A small camera module needs its rear closed and its processor cooled. Datum: joint face with the body z = 0, positive into the camera; y up; mm.

- Body: 19 square, corners cut by 1.2. Its cavity is 16.4 wide and 17.2 across the cut corners, with all eight corners rounded by 2.6. M1.6 threads at (±7.25, ±7.25) take cap screws with heads 3 across and 1.6 high.
- Processor: 5 x 5 at (0, 3.2), face at z = 2.1, gives off 0.4 W. A soft thermal pad 1.5 thick is stuck on it.
- Screws of the processor's board: two heads 3.8 across at (±5.7, 0), their tops at z = 1.0.
- Cable socket: 6 x 2.9 at (0, -4.4), mouth at z = -1.3. The plug stands 2 mm further out and is pulled by the fingers.
- Nothing may stand proud of the rear face except the plug.
- Dry weather, no seal. 1,500 pieces a year.

Heat decides the material. Aluminium 6061 carries the processor's 0.4 W to the outside, and milling gives the pocketed shape from solid at this volume.

A 6 x 6 mm boss rises to z = 1.0 under the processor. The gap left is 1.1 mm, so the 1.5 mm pad is squeezed by 0.4 mm and always touches.

The plate is 2.5 mm thick. A raised face, 0.8 mm high and 0.05 mm smaller all round than the cavity, locates it in the body. It stays 0.2 mm clear of the board's screw heads, so it can't be made higher there. The corner notches are 1.6 mm deep, so the screw heads end flush.

The socket passes through a 7.4 x 4.2 mm window with about 0.7 mm to spare on each side. Around it a recess, also 1.6 mm deep and open at the lower edge, lets the plug stand 2.4 mm above its floor for the fingers. One depth serves notches and recess, which saves a setting on the mill.

The model, in OpenSCAD:

```openscad
// Camera cover. The face that meets the body is z = 0. It is for dry weather, and has no seal. Its boss takes the processor's heat

$fn = 96;
eps = 0.01;

SIDES = [1, -1];
M16_CLEAR = 1.8;
CAM_W = 19;  // the standard width of a micro FPV camera
CAM_CORNER = 1.2;
CAM_SCREW = 14.5;
SCALLOP_R = 1.7;
SPIGOT_L = 1;
BODY_L = 14;
CAVITY_W = 16.4;
CAVITY_DIAGONAL = 17.2;
CAVITY_R = 2.6;
COVER_T = 2.5;
COVER_NOTCH = 1.6;
COVER_LIP = 0.8;
CAM_BOARD_T = 1;
CAM_POST_L = 8;
Z_SENSOR_BOARD = -SPIGOT_L - CAM_BOARD_T;
Z_PROCESSOR_BOARD = Z_SENSOR_BOARD - CAM_POST_L - CAM_BOARD_T;
CHIP_SIZE = [5, 5, 0.9];
CHIP_Y = 3.2;
CAM_SOCKET_Y = -4.4;
PAD_T = 1.5;
PAD_SQUEEZE = 0.4;
HEAT_BOSS = Z_PROCESSOR_BOARD - CHIP_SIZE[2] - PAD_T + PAD_SQUEEZE + BODY_L;
PLUG_WINDOW = [7.4, 4.2];
FINGER_RECESS = [16, 13];  // the plug stands 2.4 free in the recess
FINGER_RECESS_Y = -5;


module rounded_rectangle(size, radius) {
    offset(r = radius)
        square([size[0] - 2 * radius, size[1] - 2 * radius], center = true);
}

module chamfered_square(width, corner) {
    a = width / 2;
    b = a - corner;
    polygon([[b, -a], [a, -b], [a, b], [b, a], [-b, a], [-a, b], [-a, -b], [-b, -a]]);
}

module cavity_outline(play = 0) {
    width = CAVITY_W - 2 * play;
    diagonal = CAVITY_DIAGONAL - 2 * play;
    radius = CAVITY_R - play;
    offset(r = radius)
        offset(delta = -radius)
            chamfered_square(width, width - diagonal / sqrt(2));
}

// Room for the four screw heads, open to the corners.
module corner_notches() {
    for (angle = [45 : 90 : 315])
        rotate(angle)
            translate([CAM_SCREW / sqrt(2), 0])
                hull() {
                    circle(SCALLOP_R);
                    translate([6, 0]) circle(SCALLOP_R);
                }
}

module plug_window() {
    translate([0, CAM_SOCKET_Y])
        rounded_rectangle(PLUG_WINDOW, 0.9);
}

module finger_recess() {
    translate([0, FINGER_RECESS_Y])
        rounded_rectangle(FINGER_RECESS, 2);
}

module cover() {
    difference() {
        union() {
            translate([0, 0, -COVER_T])
                linear_extrude(COVER_T)
                    chamfered_square(CAM_W, CAM_CORNER);
            translate([0, 0, -eps])
                linear_extrude(COVER_LIP + eps)
                    cavity_outline(0.05);
            translate([0, CHIP_Y, -eps])
                linear_extrude(HEAT_BOSS + eps)
                    rounded_rectangle([CHIP_SIZE[0] + 1, CHIP_SIZE[1] + 1], 1);
        }
        translate([0, 0, -COVER_T - eps])
            linear_extrude(2 * COVER_T)
                plug_window();
        translate([0, 0, -COVER_T - eps])
            linear_extrude(COVER_NOTCH + eps) {
                corner_notches();
                finger_recess();
            }
        for (x = SIDES, y = SIDES)
            translate([x * CAM_SCREW / 2, y * CAM_SCREW / 2, -COVER_T - eps])
                cylinder(d = M16_CLEAR, h = COVER_T + 2 * eps);
    }
}

cover();
```
